- An acetal end plate, 10 mm thick, is screwed to an aluminium carriage. Under a steel screw head the plastic would creep and the screw would work loose. This part prevents that.
- Datum: the joint face between plate and carriage.
- In the plate is a 9 mm hole through the 3 mm next to the joint, and outside that an 11 mm counterbore.
- The screw is an M6 cap screw with a 10 mm head, tightened to 2.5 N m.
- The joint face also closes an oil groove in the plate, so the plate itself must be pressed on lightly.
- It must stay in the plate when the plate is taken off.
- 800 a year.

The screw's force should run through metal to the carriage, while a small, fixed squeeze stays on the plastic. A collared steel sleeve does both.

Its shank is 2.94 mm long in a 3 mm deep hole. The 9.8 mm collar therefore squeezes the plate by 0.06 mm before the sleeve's end meets the carriage, and that closes the oil groove. The shank's length is held to ±0.02 mm, and the plate's designer is asked for the same on the hole's depth, which keeps the squeeze between 0.02 and 0.10 mm; a general tolerance of ±0.1 mm on each could use it up or quadruple it. The shank is 0.08 mm larger than the hole, so the sleeve stays in the plate; a 0.3 mm chamfer leads it in. The bore is 6.2 mm. The fillet under an M6 cap head reaches up to 6.8 mm, so the head would ride on a sharp edge there. A 0.4 mm chamfer therefore opens the bore to 7 mm under the head.

One point needs a test. At 2.5 N m the screw gives 2.5/(0.2 x 0.006) = 2.1 kN, and friction can cost it a quarter of that, which leaves 1.6 kN. A 10.6 mm collar with a squeeze of 0.1 mm would take 2800 x 24.6 x 0.1/3 = 2.3 kN: the sleeve could stop before it meets the carriage, and leave all the force in the plastic. Collar and squeeze are therefore smaller. Squeezing the ring under the collar takes 2800 x 11.8 x 0.06/3 = 0.66 kN, and the largest squeeze, 0.10 mm, takes 1.1 kN, so the sleeve seats. These sums leave out the plastic beside the ring, which stiffens it, so the test must show that the sleeve seats at 2.5 N m. The sleeve may seat only after the plastic has settled, and the screw may then need a second tightening.

It is turned and parted from free-cutting 11SMnPb30 bar and zinc plated.

The model, in build123d:

```python
"""Plate sleeve. The screw head bears on the collar at z = 0; the shank points to +z, and its end, at z = 3.74, meets the carriage at the joint face."""

from build123d import *

EDGE = 0.3  # chamfer of the shank's end
BORE_EDGE = 0.4  # chamfer of the bore, clear of the fillet under the screw head
PLATE_T = 10
PLATE_HOLE = 9
PLATE_SUNK = 7
SLEEVE_BORE, SLEEVE_PRESS, COLLAR_D, COLLAR_T = 6.2, 0.08, 9.8, 0.8  # a steel sleeve takes the screw's preload off the plastic
PLATE_NIP = 0.06  # its collar squeezes the plate on to the carriage by so much before it seats; shank and hole are held to 0.02 in length, either way
SLEEVE_L = PLATE_T - PLATE_SUNK + COLLAR_T - PLATE_NIP
BASE = (Align.CENTER, Align.CENTER, Align.MIN)

with BuildPart() as sleeve:
    Cylinder((PLATE_HOLE + SLEEVE_PRESS) / 2, SLEEVE_L, align=BASE)
    chamfer(sleeve.edges().sort_by(Axis.Z)[-1], EDGE)
    Cylinder(COLLAR_D / 2, COLLAR_T, align=BASE)
    Hole(SLEEVE_BORE / 2)
    chamfer(sleeve.edges().group_by(Axis.Z)[0].sort_by(SortBy.RADIUS)[0], BORE_EDGE)

result = sleeve.part
```
